- Job: lines up a sliding punch with a press turret.
- Datum: upper face of its flange; lower end at 113.5 mm.
- Turret: bore takes 47.82 to 47.83 mm; lifters take a flange 59.5 × 6.35 mm. A key 4.76 mm wide, standing 3 mm in, reaches from the lower end up to 54.5 mm. Four quarter turns.
- Punch: body 31.73 mm, play 0.01 to 0.03 mm. Its 4.76 mm cross pin, in line with one of the four key positions, reaches 18.57 mm from the axis, enters from above and works down to 99 mm.
- Collar: flange 50 mm, seated at 2 mm; spigot 39.2 mm, down to 9 mm. Its 2 mm O-ring, on a 36.5 mm root at 5.8 mm, must snap in.
- Stripper plate: 38.05 mm, seated at 107 mm. A 1.5 mm square ring at 110.75 mm springs out to 39.1 mm; its tabs, 11.1 mm wide overall, reach 22.8 mm out and are pinched by fingers.
- Load: 6.1 kN along the axis, pulsing; 9.1 kN at worst.
- 3,000 a year.

Sliding faces that must stay true call for a hard skin, and shock calls for a tough core: 16MnCr5, case-hardened, then ground outside and honed to 31.75 mm. It is turned from bar, with a relief under the flange for the grinding wheel.

Four slots, 4.79 mm wide and 3.2 mm deep, run out in a 25 mm cutter radius. Their mouths widen to 6.35 mm and flare to 10 mm, to find the key.

The pin's keyway runs right through, so it can be broached. Its floor, 18.9 mm from the axis, passes inside both the plate's seat and the O-ring's lip. Only 1.8 mm separates it from the slot outside, so a window joins the two and lets oil out to the turret.

At the top, a 39.4 mm lip before a 40 mm socket makes the O-ring snap. At the bottom, a groove 0.5 mm deep takes the ring, and a notch 15.5 mm wide between two slots gives room to pinch its tabs.

The part in FreeCAD (millimetres):

```python
"""Guide, drawn on its head: z = 0 is the flange's upper face, and z grows towards the lower end. The key pin's window faces +x."""

import math
import FreeCAD as App
import Part
from FreeCAD import Vector

EDGE = 0.5  # broken edges
GUIDE_D = 47.82  # thick turret B station bore
GUIDE_L = 113.5
BORE_D = 31.75  # 1-1/4 in
FLANGE_D, FLANGE_T = 59.5, 6.35  # rests on the turret's lifters
RELIEF_D, RELIEF_L, RELIEF_R = 47.3, 4.5, 0.8  # grinding relief at the flange
NOSE_D, NOSE_L, NOSE_R = 47.3, 6, 1  # lead into the turret
END_D, END_DROP = 42, 1  # the end face is flat to here, then falls away
SLOTS = 4  # evenly spaced
SLOT_W = 4.79  # takes the thick turret's 4.76 (3/16 in) key
SLOT_L = 80
SLOT_FLOOR = 20.7  # from the axis
RUNOUT_R = 25  # the slot's floor runs out in this arc
MOUTH_W, MOUTH_L = 6.35, 16
FLARE_W, FLARE_R = 10, 15
NOTCH_W, NOTCH_DEPTH, NOTCH_ANGLE = 15.5, 5, 45  # room to pinch the ring's tabs
KEYWAY_R = 18.9  # the key pin's way, as wide as a slot, runs right through the bore
WINDOW_FROM, WINDOW_TO = 38, 95  # one slot is cut through into the keyway
RECESS_D, RECESS_DEPTH = 50.4, 2  # takes the collar's flange
SOCKET_D, SOCKET_DEPTH = 40, 9.5  # takes the collar's O-ring
LIP_D, LIP_L, LIP_RAMP = 39.4, 0.5, 1  # the O-ring snaps in behind this lip; about 100 N pulls the guide off
LEAD_L, LEAD_STEP = 1.5, 0.6  # lead-in for the O-ring
SEAT_D = 38.1  # 1-1/2 in stripper plate seat
PLATE_PROUD = 1
PLATE_T = 7.5
RING_WIRE, RING_BELOW = 1.5, PLATE_T / 2  # square wire, midway up the rim: it latches with the plate either way up
RING_GROOVE_W = RING_WIRE + 0.3
RING_GROOVE_D = SEAT_D + 1  # in the guide
SEAT_AT = GUIDE_L + PLATE_PROUD - PLATE_T
RING_AT = GUIDE_L + PLATE_PROUD - RING_BELOW
LIP_AT = RECESS_DEPTH + LEAD_L
FLARE_L = math.sqrt(FLARE_R**2 - (FLARE_R - (FLARE_W - MOUTH_W) / 2) ** 2)
RUNOUT_AT = GUIDE_L - SLOT_L + math.sqrt(RUNOUT_R**2 - (RUNOUT_R - GUIDE_D / 2 + SLOT_FLOOR) ** 2)

ORIGIN, AXIS = Vector(0, 0, 0), Vector(0, 0, 1)


def line(start, end):
    return Part.LineSegment(start, end).toShape()


def arc(start, middle, end):
    return Part.Arc(start, middle, end).toShape()


def polyline(*points):
    """The edges through these (x, z) points."""
    return Part.makePolygon([Vector(x, 0, z) for x, z in points]).Edges


def rounded(before, corner, after, radius):
    """Start, middle and end of the arc that rounds a corner, as (x, z) points."""
    corner = Vector(corner[0], 0, corner[1])
    a = (Vector(before[0], 0, before[1]) - corner).normalize()
    b = (Vector(after[0], 0, after[1]) - corner).normalize()
    half = a.getAngle(b) / 2
    setback = radius / math.tan(half)
    middle = corner + (a + b).normalize() * (radius / math.sin(half) - radius)
    return [(p.x, p.z) for p in (corner + a * setback, middle, corner + b * setback)]


def round_edge(points):
    return arc(*[Vector(x, 0, z) for x, z in points])


r, relief, lip = GUIDE_D / 2, RELIEF_D / 2, LIP_D / 2

# key slot
outside = SLOT_FLOOR + RUNOUT_R
runout = rounded((SLOT_FLOOR, GUIDE_L), (SLOT_FLOOR, RUNOUT_AT - RUNOUT_R), (outside, RUNOUT_AT - RUNOUT_R), RUNOUT_R)
edges = [round_edge(runout)] + polyline(runout[2], (outside, GUIDE_L), (SLOT_FLOOR, GUIDE_L), runout[0])
key_slot = Part.Face(Part.Wire(edges))
key_slot.translate(Vector(0, -SLOT_W / 2, 0))
key_slot = key_slot.extrude(Vector(0, SLOT_W, 0))

half, low, flare = MOUTH_W / 2, GUIDE_L - MOUTH_L, GUIDE_L - FLARE_L
angle = math.asin(FLARE_L / FLARE_R) / 2
flare_y, flare_z = half + FLARE_R * (1 - math.cos(angle)), flare + FLARE_R * math.sin(angle)
mouth = Part.Face(Part.Wire([
    arc(Vector(SLOT_FLOOR, -half, low), Vector(SLOT_FLOOR, 0, low - half), Vector(SLOT_FLOOR, half, low)),
    line(Vector(SLOT_FLOOR, half, low), Vector(SLOT_FLOOR, half, flare)),
    arc(Vector(SLOT_FLOOR, half, flare), Vector(SLOT_FLOOR, flare_y, flare_z), Vector(SLOT_FLOOR, FLARE_W / 2, GUIDE_L)),
    line(Vector(SLOT_FLOOR, FLARE_W / 2, GUIDE_L), Vector(SLOT_FLOOR, -FLARE_W / 2, GUIDE_L)),
    arc(Vector(SLOT_FLOOR, -FLARE_W / 2, GUIDE_L), Vector(SLOT_FLOOR, -flare_y, flare_z), Vector(SLOT_FLOOR, -half, flare)),
    line(Vector(SLOT_FLOOR, -half, flare), Vector(SLOT_FLOOR, -half, low)),
])).extrude(Vector(r, 0, 0))
key_slot = key_slot.fuse(mouth).removeSplitter()

# wall
root = rounded((FLANGE_D / 2, FLANGE_T), (relief, FLANGE_T), (relief, FLANGE_T + RELIEF_L), RELIEF_R)
nose = rounded((r, GUIDE_L - NOSE_L), (NOSE_D / 2, GUIDE_L - END_DROP), (END_D / 2, GUIDE_L), NOSE_R)
edges = polyline((RECESS_D / 2, 0), (FLANGE_D / 2 - EDGE, 0), (FLANGE_D / 2, EDGE),
                 (FLANGE_D / 2, FLANGE_T - EDGE), (FLANGE_D / 2 - EDGE, FLANGE_T), root[0])
edges += [round_edge(root)]
edges += polyline(root[2], (relief, FLANGE_T + RELIEF_L - EDGE), (r, FLANGE_T + RELIEF_L), (r, GUIDE_L - NOSE_L), nose[0])
edges += [round_edge(nose)]
edges += polyline(nose[2], (END_D / 2, GUIDE_L), (SEAT_D / 2, GUIDE_L), (SEAT_D / 2, SEAT_AT), (BORE_D / 2, SEAT_AT),
                  (BORE_D / 2, SOCKET_DEPTH + EDGE), (BORE_D / 2 + EDGE, SOCKET_DEPTH),
                  (SOCKET_D / 2, SOCKET_DEPTH), (SOCKET_D / 2, LIP_AT + LIP_L + LIP_RAMP),
                  (lip, LIP_AT + LIP_L), (lip, LIP_AT), (lip + LEAD_STEP, RECESS_DEPTH), (RECESS_D / 2, RECESS_DEPTH),
                  (RECESS_D / 2, 0))
guide = Part.Face(Part.Wire(edges)).revolve(ORIGIN, AXIS, 360)

guide = guide.cut(Part.makeCylinder(RING_GROOVE_D / 2, RING_GROOVE_W, Vector(0, 0, RING_AT - RING_GROOVE_W / 2)))
for i in range(SLOTS):
    guide = guide.cut(key_slot.rotated(ORIGIN, AXIS, i * 360 / SLOTS))

# window
half = SLOT_W / 2
window = Part.Face(Part.Wire([
    arc(Vector(0, -half, WINDOW_FROM), Vector(0, 0, WINDOW_FROM - half), Vector(0, half, WINDOW_FROM)),
    line(Vector(0, half, WINDOW_FROM), Vector(0, half, WINDOW_TO)),
    arc(Vector(0, half, WINDOW_TO), Vector(0, 0, WINDOW_TO + half), Vector(0, -half, WINDOW_TO)),
    line(Vector(0, -half, WINDOW_TO), Vector(0, -half, WINDOW_FROM)),
])).extrude(Vector(r, 0, 0))
guide = guide.cut(window)

guide = guide.cut(Part.makeBox(KEYWAY_R, SLOT_W, SEAT_AT, Vector(0, -SLOT_W / 2, 0)))
notch = Part.makeBox(r, NOTCH_W, NOTCH_DEPTH, Vector(0, -NOTCH_W / 2, GUIDE_L - NOTCH_DEPTH))
guide = guide.cut(notch.rotated(ORIGIN, AXIS, NOTCH_ANGLE))

result = guide.removeSplitter()
Part.show(result)
```
